- Job: holds a pressure gauge's movement and dial on its socket. A shift of 0.04 mm between movement and socket is 1% of the reading.
- Datum: pointer axis, y up.
- Socket: flat seat from y = -46 to -34, 24 mm wide, with a ledge at y = -46. M3 threads at (±6, -40).
- Movement, in front: a 6 mm peg on the axis, about which it is turned 4° either way. M3 screws at (9.2, 13.1) and (-9.2, -13.1). Two 3.6 mm rivet heads stand out behind it, 11 and 13 mm from the axis, at (-9.5, 5.5) and (11.3, -6.5).
- Dial posts: 2.5 mm tenons at (0, 10.5) and (±13, -25).
- Load: 100 N backwards on the axis when the pointer is refitted. The first pressing, 300 N, is backed by an anvil.
- Stocked sheet includes 1.21 and 3.04 mm. Dies pierce no hole narrower than the sheet is thick.
- 10,000 a year.

Refitting the pointer bends the plate most. The push acts 34 mm above the socket's top edge, where the plate is 33 mm wide. In 3.04 mm sheet that gives 100 x 34/(33 x 3.04²/6) = 67 MPa. Stocked sheet of 1.21 mm would see about 420 MPa and bend for good. The thick sheet also gives the M3 movement screws six turns of thread.

The plate is blanked from 304. Its straight foot, 26 mm wide, stands on the socket's ledge, which squares it before the two screws are tightened. Above, a 41 mm disc takes in the movement's screws.

A 6.1 mm hole centres the peg. Two 6.5 mm holes clear the rivet heads, which swing up to 0.9 mm either way as the movement is turned.

Those three are pierced. The 2.6 mm post holes and the M3 tapping holes are narrower than the sheet, so they are drilled, and the 3.2 mm socket screw holes are drilled in the same jig.

CAD program (CadQuery, mm):

```python
"""Carrier. Its foot stands on the socket's ledge, which squares it."""

from math import cos, radians, sin
import cadquery as cq

CENTRE_H = 124
CARRIER_T = 3.04
SEAT_FROM = 78
POSTS = [(0, 10.5), (-13, -25), (13, -25)]
SLANT = -30
RIVET_HOLE = 2.6
PILLARS = (-11, 13)
BACK_D = 41
MOUNT_R = 16
MOUNT_AT = 85
CARRIER_W, CARRIER_KNEE, FOOT_W, RIVET_ROOM, CARRIER_SCREWS = 36, -29, 26, 6.5, [(-6, -40), (6, -40)]  # carrier
PEG_D = 6
M3_CLEAR = 3.2


def polar(r, angle, about=(0, 0)):
    return about[0] + r * cos(radians(angle)), about[1] + r * sin(radians(angle))


MOUNTS = [polar(MOUNT_R, SLANT + MOUNT_AT + a) for a in (0, 180)]
PILLAR_PLACES = [polar(x, SLANT) for x in PILLARS]


def corners(y_from, y_to):
    """The upright edges between two heights on the plate."""
    return cq.selectors.BoxSelector((-BACK_D, y_from, CARRIER_T / 4), (BACK_D, y_to, CARRIER_T * 3 / 4))


side = [(FOOT_W / 2, SEAT_FROM - CENTRE_H), (CARRIER_W / 2, CARRIER_KNEE), (CARRIER_W / 2, 0)]
foot = (
    cq.Workplane("XY")
    .polyline(side + [(-x, y) for x, y in side[::-1]])
    .close()
    .extrude(CARRIER_T)
    .edges(corners(CARRIER_KNEE - 1, CARRIER_KNEE + 1))
    .fillet(4)
    .edges(corners(SEAT_FROM - CENTRE_H - 1, SEAT_FROM - CENTRE_H + 1))
    .fillet(2)
)
carrier = (
    cq.Workplane("XY")
    .circle(BACK_D / 2)
    .extrude(CARRIER_T)
    .union(foot)
    .edges(corners(-BACK_D / 2, -1))
    .fillet(4)
)
for places, d in (POSTS, RIVET_HOLE), (MOUNTS, 3), (CARRIER_SCREWS, M3_CLEAR), (PILLAR_PLACES, RIVET_ROOM), ([(0, 0)], PEG_D + 0.1):
    carrier = carrier.cut(cq.Workplane("XY").pushPoints(places).circle(d / 2).extrude(CARRIER_T))

result = carrier
```
